- Hangs a spray head's stalk under the cover of a drone's motor.
- Datum: the rotor's axis; the plate lies flat against the cover's underside.
- Cover: 115 mm across, with three 3.5 mm screws from below at 50.5 mm radius, at 0, 120 and 240°.
- Stalk: round top, 31 mm across, with pilots for three countersunk 2.9 mm screws at 8.8 mm radius, at the same angles. They go in from above, and nothing may stand proud there.
- The cover has a window, 68 × 58 mm, centred 8 mm toward 0°. A controller's cooling fins stand in it and need the rotor's air.
- Load: crop pushes the spray head sideways with 30 N, 200 mm below the plate.
- Wet with pesticide. Make 800 a year.

A full disc would be stiff but would shut the cooling window. Three spokes, one to each cover screw, leave most of it open.

The crop's push makes 30 × 0.2 = 6 N m. At worst one spoke's screw takes 6 / (1.5 × 0.0505) = 79 N, which bends the spoke by 2.8 N m at the edge of the middle disc. A spoke 10 mm wide and 3 mm thick then sees 184 MPa, below the yield of 6061-T6. At 2 mm it would see 415 MPa and bend. Radii of 8 mm between the spokes ease the corner.

The middle disc is as wide as the stalk's top. Its three holes are countersunk from above, to sink the screws under the controller's fins. The cone of a standard 2.9 mm head runs out to 6.3 mm, so in a countersink 5.8 mm wide a head could stand (6.3 - 5.8) / 2 = 0.25 mm proud. They are 6.5 mm wide, which sinks it at least (6.5 - 6.3) / 2 = 0.1 mm below the face.

It is a flat outline in sheet, cut by laser; only the countersinks need a drill.

CAD program (build123d, mm):

```python
"""Stalk plate. The rotor's axis is z, and 0° is +x. The underside is z = 0; the top, z = 3, lies against the cover."""

import math
from build123d import *

POD_BOTTOM = -52
POD_SCREW_R = 50.5
STALK_SCREW_R = 8.8
STALK_PLATE_T, STALK_SPOKE, STALK_SINK = 3, 10, 6.5  # it takes a knock on the stalk past the lid to the pod's screws
STALK_TOP = POD_BOTTOM - STALK_PLATE_T
STALK_ROWS = [(15.6, STALK_TOP), (18.6, -86), (19.2, -172), (22.8, -180), (23, -204)]  # radius, z
CUT = Mode.SUBTRACT


def polar(r, degrees):
    return r * math.cos(math.radians(degrees)), r * math.sin(math.radians(degrees))


POD_SCREWS = [polar(POD_SCREW_R, a) for a in (0, 120, 240)]
STALK_SCREWS = [polar(STALK_SCREW_R, a) for a in (0, 120, 240)]


def stalk_plate_blank():
    """Three spokes, which leave the speed controller's fins in the open."""
    with BuildSketch() as blank:
        Circle(STALK_ROWS[0][0])
        with PolarLocations(POD_SCREW_R / 2, len(POD_SCREWS)):
            SlotCenterToCenter(POD_SCREW_R, STALK_SPOKE)
        fillet([v for v in blank.vertices() if math.hypot(v.X, v.Y) < POD_SCREW_R / 2], 8)
        with Locations(*POD_SCREWS):
            Circle(3.9 / 2, mode=CUT)
    return blank.sketch


with BuildPart() as plate:
    extrude(stalk_plate_blank(), STALK_PLATE_T)
    with Locations(*[(x, y, STALK_PLATE_T) for x, y in STALK_SCREWS]):
        CounterSinkHole(3.2 / 2, STALK_SINK / 2, STALK_PLATE_T, 90)

result = plate.part
```
